The base of a self-driving serving robot needs an outer cover that hides wheels and electronics. It must draw off toward the front and the rear, past wheels that stay in place.

Heights from the floor:
- Below, it laps over a band whose top edge, at 59 mm, measures 515 × 511 mm, a rounded square. The band is split at the axle line. Each half of it is glued inside the cover and screwed to the chassis: it holds the cover, and comes off with it.
- Above, it ends under a trim at 191 mm. The trim's spigot reaches 4 mm down inside it and measures 463 × 459 mm.
- On each flank a round wheel trim of 172 mm passes through, centred at 93 mm on the axle line.
- Front and rear sensors look out through a strip glued behind the cover, 412 mm long and reaching from 59.3 to 94 mm. What shows of it is 390 mm long and 25 high, centred at 74.5 mm.
- The robot turns in a 750 mm aisle.
- It meets shoes, chair legs and mop water, but carries no other part of the robot's weight than trims.
- 200 robots a year.

Two equal halves, front and rear, meet at the axle line with a 0.6 mm joint, and each draws off along the robot. One mould makes both, 400 pieces a year. Thermoformed ABS suits that number and size.

The wall is 3 mm. It begins at 52 mm, so it laps the band by 7 mm, and ends 0.5 mm under the trim. From 522 mm wide at the bottom it curves in to 472 at the top. It narrows all the way up, so the formed sheet releases from the mould upward. The rounded corners sweep about 565 mm, well inside the aisle.

The openings are routed after forming: half a circle of 173 mm at each end of the half, open at the bottom edge, which gives the wheel trim 0.5 mm of play all round, and a round-ended slot of 390 × 25 mm for the sensors.

The part in CadQuery (millimetres):

```python
"""Skirt."""

import math
import cadquery as cq

BELLY_Z, BELLY_HALF, BELLY_FULL = 40, 261, 2.62  # widest section: height, half width, fullness (2 is an ellipse)
SKIRT_Z0, SKIRT_Z1, SKIRT_TUCK, SKIRT_ROUNDING, SKIRT_WALL = 52, 191, 25, 0.17, 3
BASE_SHORTER = 2  # half length is this much under half width
STRIP_Z = 74.5
STRIP_SEEN = (390, 25)
DISH_Z = 93
DISH_R = 86
DISH_PLAY = 0.5
TRIM_PLAY = 0.5
SEAM = 0.3


def sin(degrees):
    return math.sin(math.radians(degrees))


def cos(degrees):
    return math.cos(math.radians(degrees))


def plan_points(a, b, full, z):
    """Round a rounded square of half width a and half length b: points, and the way out at each."""
    for turn in (90 + 7.5 * k for k in range(48)):
        reach = (abs(cos(turn) / a) ** full + abs(sin(turn) / b) ** full) ** (-1 / full)
        x, y = cos(turn) * reach, sin(turn) * reach
        out = [math.copysign(abs(v / half) ** (full - 1) / half, v) for v, half in ((x, a), (y, b))]
        yield cq.Vector(x, y, z), cq.Vector(out[0], out[1], 0).normalized()


def closed_curve(points):
    return cq.Wire.assembleEdges([cq.Edge.makeSpline(points, periodic=True, parameters=list(range(len(points) + 1)))])


def neighbours(rows):
    return [(rows[max(k - 1, 0)], rows[min(k + 1, len(rows) - 1)]) for k in range(len(rows))]


def sections_of(rows, wall=0):
    rings = [list(plan_points(a, b, full, z)) for z, a, b, full in rows]
    return [closed_curve([point - out * (wall * math.hypot(1, (q - p).dot(out) / (q - p).z)) for (point, out), (p, _), (q, _) in zip(ring, below, above)])
            for ring, (below, above) in zip(rings, neighbours(rings))]


def lofted(rows, wall=0):
    """The solid through rows, or the room that lies a wall inside it."""
    return cq.Workplane(obj=cq.Solid.makeLoft(sections_of(rows, wall)))


def skirt_row(z):
    tuck = ((z - BELLY_Z) / (SKIRT_Z1 - BELLY_Z)) ** 2
    half = BELLY_HALF - SKIRT_TUCK * tuck
    return z, half, half - BASE_SHORTER, BELLY_FULL - SKIRT_ROUNDING * tuck


def skirt_body(wall=0, top=204):
    return lofted([skirt_row(z) for z in range(44, top + 1, 32)], wall)


front_half = cq.Workplane("XY", origin=(-300, -300, SKIRT_Z0)).box(
    600, 300 - SEAM, SKIRT_Z1 - TRIM_PLAY - SKIRT_Z0, centered=False
)
dish = cq.Workplane("YZ", origin=(0, 0, DISH_Z)).circle(DISH_R + DISH_PLAY).extrude(300, both=True)

# Across the front, at the strip's height.
strip = cq.Workplane("XZ", origin=(0, 0, STRIP_Z)).slot2D(*STRIP_SEEN).extrude(300)

result = (
    skirt_body()
    .cut(skirt_body(SKIRT_WALL))
    .intersect(front_half)
    .cut(dish)
    .cut(strip)
)
```
